- Lower half of a toy dog's rear body, 69 mm wide. Datum: hip axis, x forward, z up; the upper half meets it at z 0.
- Upper half: bosses for 2.2 mm tapping screws at (14, ±21.7) and (−23, ±14.5).
- Chest: a ball 52.6 wide and 49.2 high, with a 4.3 mm hole below, swings ±18° about a vertical axis at x 30.
- On that axis: a centring spring of 4.5 mm bore, coiled between z −21.6 and −18.2, its legs 4.5 apart and 14 long rearward, and a 2 × 6 washer-head screw from above.
- Two hip rings, 32.4 across, inner ends of their rims at y ±25.8; below, a 2 mm thick catch to radius 17.1 and a notch 1.4 wide. Behind each rim a leg hub turns, to radius 10, from y ±22 outward; its lug reaches radius 12.6, but only below and behind the axis.
- Gearbox underside: z −15.8.
- Slide switch: flange at x −4, z −24, holes 15 apart across, 3 mm lever, 3 mm travel.
- Load: 90 N sideways at a paw, 64 mm from the hip.
- Keep it light. 100,000 a year.

This half carries the waist, both hips, the gearbox and the switch, so nearly all its features stand up from the floor of one bowl. Moulded in ABS and parted at z 0, they all draw upward. The wall is 1.8 mm at the seam and thins to 1.4 mm at the bottom to save weight.

A 4 mm peg rises through the chest's hole, with 0.15 mm play a side. Its top is bored for the washer-head screw. A post 4.4 mm wide stands 11 mm behind it, between the spring's legs, and takes the centring force.

At each hip, ribs 1.2 mm thick stand behind the ring and a face stands before its catch, so a side pull on the paw goes into the wall. A middle rib enters the notch by 1.3 mm and stops the ring from turning. One more rib carries the gearbox, 0.1 mm below it.

The screws run in 7 mm tubes with sunk heads. A lip 0.8 mm thick and 1.2 mm high lines up the halves.

The model, in build123d:

```python
"""Lower rump. The origin lies on the shoulder axis, 75 ahead of the hip axis: x here is the brief's x less 75."""

import math
from functools import cache
from build123d import *

SPINE = 75  # shoulder to hip
LEG_Y = 44.5  # seam of the legs
WALL = 2
RUMP_WALL = 1.8
THINNING = 0.4  # of the hind shells, from seam to crown
DRAFT = 0.8
PIN_DRAFT = 0.6
SLOPE = math.tan(math.radians(DRAFT))
LIP_T, LIP_H, GAP, LEAD_IN = 0.82, 1.2, 0.1, 0.6  # shell joints and slots
PILOT_R = 0.9
CLEAR_R = 1.2
BOSS_R = 2.15
WELL_R = 2.35
TUBE_R = 3.5
WELL_FLOOR = 1.8
RUMP = (-78, 64, 30, 34.5, 33, 32, 2.4, 2.6)
PIVOT_X = -45
WAIST_X = -42.5
COLLAR_R = 26.3
COLLAR_H = 24.6
COLLAR_PLAY = 0.55
PIVOT_R = 2
HAIRPIN_R = 2.6
HAIRPIN_WIRE = 0.7
POST_TOP = -16.4
RUMP_POST = 11
PEG_TOP = -18
PEG_SCREW_L = 6
PEG_PILOT_R = 0.8
RUMP_SCREWS = [(-61, 21.7), (-61, -21.7), (-98, 14.5), (-98, -14.5)]
SWITCH_X, SWITCH_Z, SWITCH_PITCH, SWITCH_TRAVEL = -79, -24, 15, 3
SWITCH_SCREWS = [(SWITCH_X, y * SWITCH_PITCH / 2) for y in (-1, 1)]
RING_R = 16.2
RING_FROM = 25.8
RING_PLAY = 0.15
LUG_R = 18.7
LUG_W = 14
LUG_T = 2
SEAT_RIB_X, SEAT_RIB_T, SEAT_RIB_FROM, SEAT_RIB_Z, RING_KEY = 5, 1.2, 18.2, 13.4, 1.3  # the ribs behind each hip ring; the middle one keys the ring
CASE = [(-15.1, 24.9), (-15.1, 9.5), (-18, 7), (-18, -4.5), (-7, -15.8), (27.2, -15.8), (27.2, 10.5), (24.4, 14), (24.4, 19.3), (19.3, 24.9)]
CASE_H = 11.7
REST_X = 12  # where the rib under the gearbox stands, ahead of the hip axis


def polar(r, angle, start=(0, 0)):
    return start[0] + r * math.cos(math.radians(angle)), start[1] + r * math.sin(math.radians(angle))


def rod(r, z0, z1, at=(0, 0), draft=0.0):
    """A round post or hole along z, of radius r at z0, that widens toward z1 by its draft."""
    plane = Plane((*at, z0), z_dir=(0, 0, math.copysign(1, z1 - z0)))
    return Solid.make_cone(r, r + abs(z1 - z0) * math.tan(math.radians(draft)), abs(z1 - z0), plane) if draft else Solid.make_cylinder(r, abs(z1 - z0), plane)


def brick(x0, x1, y0, y1, z0, z1, draft=0.0):
    """A rib or pocket of these sizes at z0, that widens toward z1 by its draft."""
    (x0, x1), (y0, y1), grow = sorted((x0, x1)), sorted((y0, y1)), abs(z1 - z0) * math.tan(math.radians(draft))
    if not draft:
        return Solid.make_box(x1 - x0, y1 - y0, abs(z1 - z0), Plane((x0, y0, min(z0, z1))))
    return Solid.make_loft([Wire.make_polygon([(x0 - g, y0 - g, z), (x1 + g, y0 - g, z), (x1 + g, y1 + g, z), (x0 - g, y1 + g, z)]) for g, z in ((0, z0), (grow, z1))], ruled=True)


def pad(x, y, length, width, corner, z0, z1, draft=DRAFT):
    """A rounded block of these sizes at z0, that widens toward z1 by its draft."""
    with BuildPart() as block:
        with BuildSketch(Plane((x, y, z0))):
            RectangleRounded(length, width, corner)
        extrude(amount=abs(z1 - z0), dir=(0, 0, z1 - z0), taper=-draft)
    return block.part.solid()


def layer(z0, z1, reach=150):
    return brick(-reach, reach, -reach, reach, z0, z1)


def turned(points):
    """A body of revolution about z from its half section (r, z)."""
    return Solid.revolve(Face(Wire.make_polygon([(r, 0, z) for r, z in points])), 360, Axis.Z)


def pilot(at, z0, z1, r=PILOT_R):
    """The tapering hole for a thread-forming screw, with its lead-in at z0."""
    way, end = math.copysign(1, z1 - z0), r - abs(z1 - z0) * math.tan(math.radians(PIN_DRAFT))
    return Pos(*at) * turned([(0, z0 - way * 0.05), (r + 0.3, z0 - way * 0.05), (r, z0 + way * 0.35), (end, z1), (0, z1)])


def well(at, z0, z1):
    """The way for a screw through a floor at z0, and the well of its head, out to z1."""
    way = math.copysign(1, z1 - z0)
    return Pos(*at) * turned([(0, z0 - way * 2), (CLEAR_R, z0 - way * 2), (CLEAR_R, z0 + way * WELL_FLOOR), (WELL_R, z0 + way * WELL_FLOOR), (WELL_R + abs(z1 - z0) * SLOPE, z1), (0, z1)])


def within(body, features):
    """What lies inside body of each feature."""
    return [solid for feature in features for solid in (feature & body).solids()]


def loop(points):
    """A smooth closed line through points."""
    return Wire([Edge.make_spline([Vector(p) for p in points], periodic=True, parameters=list(range(len(points) + 1)))])


def ease(x, start, end):
    t = min(max((x - start) / (end - start), 0), 1)
    return t * t * (3 - 2 * t)


def skin(rings, inset=0.0):
    """A smooth solid through rings of points that follow each other along x, moved inward by inset."""
    moved = []
    for i, ring in enumerate(rings):
        before, after = rings[max(i - 1, 0)], rings[min(i + 1, len(rings) - 1)]
        moved.append([p + (after[k] - before[k]).cross(ring[(k + 1) % len(ring)] - ring[k - 1]).normalized() * inset for k, p in enumerate(ring)])
    for i in (0, -1):
        level = sum(p.X for p in moved[i]) / len(moved[i])
        moved[i] = [Vector(level, p.Y, p.Z) for p in moved[i]]
    return Solid.make_loft([loop(ring) for ring in moved])


def seam_band(body, inner, outer, z0, z1, plane=Plane.XY):
    """The lip or rebate of a shell: what lies between two insets of its seam, from z0 to z1 across it."""
    faces = [(plane * Face.make_rect(300, 300) & body(inset)).faces()[0] for inset in (outer, inner)]
    return Solid.extrude(Face(faces[0].outer_wire(), [faces[1].outer_wire()]).translate(plane.z_dir * z0), plane.z_dir * (z1 - z0))


def lip(body, wall, plane=Plane.XY):
    return seam_band(body, wall - 0.05, wall - 0.05 - LIP_T, -0.4, LIP_H, plane)


def egg_radius(egg, x, c, s):
    middle, ahead, behind, wide, above, below, n_above, n_below = egg
    high, n = (above, n_above) if s > 0 else (below, n_below)
    return (abs(c / wide) ** n + abs(s / high) ** n) ** (-1 / n) * math.sqrt(1 - ((x - middle) / (ahead if x > middle else behind)) ** 2)


def round_about(count):
    """Cosine and sine of count even steps, starting beside the bottom."""
    return [polar(1, 360 * (k + 0.5) / count - 90) for k in range(count)]


@cache
def rump_body(inset=0.0):
    """An egg whose mouth is drawn to the oval of the collar."""
    middle, _, behind = RUMP[:3]
    rings = []
    for x in [middle - behind * math.sin(math.radians(a)) for a in range(87, 0, -9)] + [middle + 2 + 4.7 * k for k in range(9)]:
        ring = []
        for c, s in round_about(28):
            mouth = 1 / math.hypot(c / (COLLAR_R + COLLAR_PLAY + RUMP_WALL), s / (COLLAR_H + COLLAR_PLAY + RUMP_WALL))
            r = egg_radius(RUMP, x, c, s) + (mouth - egg_radius(RUMP, WAIST_X, c, s)) * ease(x, WAIST_X - 22, WAIST_X + 1)
            ring.append(Vector(x, r * c, r * s))
        rings.append(ring)
    return skin(rings, inset)


def ring_notches(x, grow=0.0):
    return [Pos(x, 0, 0) * Rot(90, 0, 0) * rod(RING_R + RING_PLAY + grow, side * (RING_FROM - GAP), side * LEG_Y) for side in (-1, 1)]


def ring_seats(x, side):
    """Above (1) or below (-1) each joint ring: ribs behind it, and a face for its lug or catch, so that a leg can't tilt it."""
    behind, before, seats = RING_FROM - GAP - 0.05, RING_FROM + LUG_T + GAP, []
    for y in (-1, 1):
        notch = [brick(x - LUG_W, x + LUG_W, y * behind, y * before, *heights) for heights in ((LUG_R + 0.2, 0, 0.6), (SEAT_RIB_Z + 2 * LEAD_IN, SEAT_RIB_Z - 1, 35))]
        for dx in (-SEAT_RIB_X, 0, SEAT_RIB_X):
            rib = brick(x + dx - SEAT_RIB_T / 2, x + dx + SEAT_RIB_T / 2, y * SEAT_RIB_FROM, y * (36 if side > 0 else behind), side * SEAT_RIB_Z, side * 35, 0.6)
            seats += [rib.cut(*notch)] if side > 0 else [rib] * bool(dx)
        if side < 0:
            seats.append(brick(x - LUG_W / 2, x + LUG_W / 2, y * before, y * 36, -SEAT_RIB_Z, -35, 0.6))
    return seats


def ring_keys(x):
    """The lower middle ribs: each enters the notch of its ring as the leg is pushed on, and holds it upright."""
    return [brick(x - SEAT_RIB_T / 2, x + SEAT_RIB_T / 2, y * SEAT_RIB_FROM, y * (RING_FROM + RING_KEY), -SEAT_RIB_Z, -35, 0.6) for y in (-1, 1)]


def hairpin_post(behind, foot):
    """A post between the legs of the waist's spring."""
    return pad(PIVOT_X - behind, 0, 2.2, 2 * HAIRPIN_R - HAIRPIN_WIRE - 0.1, 0.8, POST_TOP, foot, PIN_DRAFT)


def case_rest(x, side):
    """A rib that bears on the top (1) or bottom (-1) of a gearbox; the upper one has two horns beside it."""
    level = (CASE[0][1] if side > 0 else CASE[4][1]) + side * GAP
    rib = brick(x - 0.6, x + 0.6, -CASE_H - 1.7, CASE_H + 1.7, level - 3 * (side > 0), side * 40, DRAFT)
    return rib - brick(x - 2, x + 2, -CASE_H - GAP, CASE_H + GAP, level, 0, 2) if side > 0 else rib


def beyond_mouth(side):
    return Pos(WAIST_X, 0, 0) * Rot(0, -side * DRAFT, 0) * brick(0, 30, -50, 50, -50, 50)


def rump_half(side):
    """What the upper (1) and lower (-1) rump share: the wall, and the peg of the waist; the lower one carries the spring."""
    tip = COLLAR_H - 2.4 if side > 0 else -PEG_TOP
    r = PIVOT_R - (COLLAR_H - tip) * math.tan(math.radians(PIN_DRAFT))
    peg = Pos(PIVOT_X, 0) * turned([(r, side * z) for r, z in ((0, tip), (r - 0.4, tip), (r, tip + 0.4), (PIVOT_R, COLLAR_H + 0.15), (PIVOT_R + 0.4, COLLAR_H + 0.15), (PIVOT_R + 0.4, COLLAR_H + 2), (0, COLLAR_H + 2))])
    with BuildPart() as half:
        add(rump_body() & layer(0, 50 * side))
        add([Pos(0, 0, side * THINNING) * rump_body(RUMP_WALL), beyond_mouth(side)], mode=Mode.SUBTRACT)
        add(peg)
    return half.part


def switch_slot():
    return pad(SWITCH_X, 0, 3.8, 4 + SWITCH_TRAVEL, 0.5, SWITCH_Z - 2, -40)


inside = [rod(TUBE_R, 0, -40, at, DRAFT) for at in RUMP_SCREWS] + [rod(BOSS_R, SWITCH_Z, -40, at, DRAFT) for at in SWITCH_SCREWS] + [case_rest(REST_X - SPINE, -1), hairpin_post(RUMP_POST, -35), *ring_seats(-SPINE, -1)]
with BuildPart() as shell:
    add(rump_half(-1))
    add(within(rump_body(WALL / 2 + 0.2), inside))
    add((lip(rump_body, RUMP_WALL) & brick(-150, WAIST_X - 3.5, -50, 50, -5, 5)).cut(*(rod(TUBE_R + 0.8, -1, 2, at) for at in RUMP_SCREWS[2:])))
    add([well(at, 0, -40) for at in RUMP_SCREWS] + [pilot(at, SWITCH_Z, SWITCH_Z - 6.6) for at in SWITCH_SCREWS], mode=Mode.SUBTRACT)
    add([switch_slot(), *ring_notches(-SPINE), pilot((PIVOT_X, 0), PEG_TOP, PEG_TOP - PEG_SCREW_L - 1, PEG_PILOT_R)], mode=Mode.SUBTRACT)
    add(within(rump_body(WALL / 2 + 0.2), ring_keys(-SPINE)))

result = shell.part
```
